Please design the sail of a small yellow submarine. It marks the boat on the surface, people will lift the whole 9 kg by it, and it should add some uplift high up, even if its skin cracks.

It stands on a flat deck 41 mm wide. Two M4 screws come up through the deck's 3 mm roof, 90 mm apart on the centreline. A peg, 4 mm in diameter and 3 high, stands 8 mm aft of each. Taking the front screw as datum, the flat runs 190 mm aft, and the boat balances about 230 mm aft. Ahead, a driver must reach a 9 mm well 103 mm away, so stay within 90 mm. The carrying case leaves 130 mm of height.

It works under way at under 1 m/s, in lake water down to 20 m. One is needed.

A sail that can flood is dead weight, so I make a thin shell that is filled with closed-cell foam from below. It is printed upright in yellow PLA and sealed with epoxy.

The plan is a slim form with rounded ends, 178 mm long and 29 wide, a little narrower aft, to keep drag low. It is 53 mm high, enough for a hand to grip. The top is 2.4 mm thick and its edge is rounded by 2 mm for the fingers.

The hollow holds about 0.15 litre of foam. It is open underneath, where the deck closes it, so the foam can be poured with the sail upside down.

Two posts, 9 mm wide, run up through the hollow to the roof. Each has a 5 mm hole, 9 deep, for an M4 insert, and behind it a 4.4 mm hole for the deck's peg. The boat balances behind the sail, so a level lift pries on the sail's front end and pulls the aft screw with up to 88 N x 270 / 130 = 183 N. That is 2 MPa round its insert, which PLA holds. The posts stand 5 to 7 mm clear of the side walls and lead the pull up into the roof, which bends at about 13 MPa and holds too. But one hand on the sail can't keep the boat level: its tail swings down, so a second hand must carry the tail. The pegs take side knocks off the screws.

CAD program (CadQuery, mm):

```python
"""Sail. z = 0 is the deck, and y runs aft from the sail's front end, 40 mm ahead of the front screw."""

import cadquery as cq

PUSH_FIT = 0.2
SAIL_HEIGHT = 53
SAIL_WALL = 2.4
SAIL_EDGE = 2
SAIL_SIDE = [(0, 0), (7, 4), (12, 18), (14.5, 55), (13, 115), (9.5, 160), (6, 174), (0, 178)]
SAIL_ROOM = [(0, 2.5), (5, 5.5), (9.5, 18.5), (12, 55), (10.5, 115), (7, 159.5), (4, 172.5), (0, 175.5)]
SAIL_SCREWS, SAIL_PEG_D, SAIL_PEG, SAIL_PEG_AFT = (40, 130), 4, 3, 8


def sail_plan(side):
    points = side + [(-x, y) for x, y in reversed(side[1:-1])]
    return cq.Workplane("XY").spline(points, periodic=True, makeWire=True)


def sail_room():
    """The hollow between the walls and the two posts for the screws."""
    return (
        sail_plan(SAIL_ROOM)
        .pushPoints([(0, y + SAIL_PEG_AFT / 2) for y in SAIL_SCREWS])
        .slot2D(SAIL_PEG_AFT + 9, 9, 90)
        .extrude(SAIL_HEIGHT - SAIL_WALL)
    )


screw_holes = cq.Workplane("XY").pushPoints([(0, y) for y in SAIL_SCREWS]).circle(5 / 2).extrude(9)
peg_holes = (
    cq.Workplane("XY")
    .pushPoints([(0, y + SAIL_PEG_AFT) for y in SAIL_SCREWS])
    .circle(SAIL_PEG_D / 2 + PUSH_FIT)
    .extrude(SAIL_PEG + 1)
)

result = (
    sail_plan(SAIL_SIDE)
    .extrude(SAIL_HEIGHT)
    .faces(">Z")
    .edges()
    .fillet(SAIL_EDGE)
    # Filled with closed-cell foam: a float that can't flood, and helps to keep the boat upright
    .cut(sail_room())
    .cut(screw_holes)
    .cut(peg_holes)
)
```
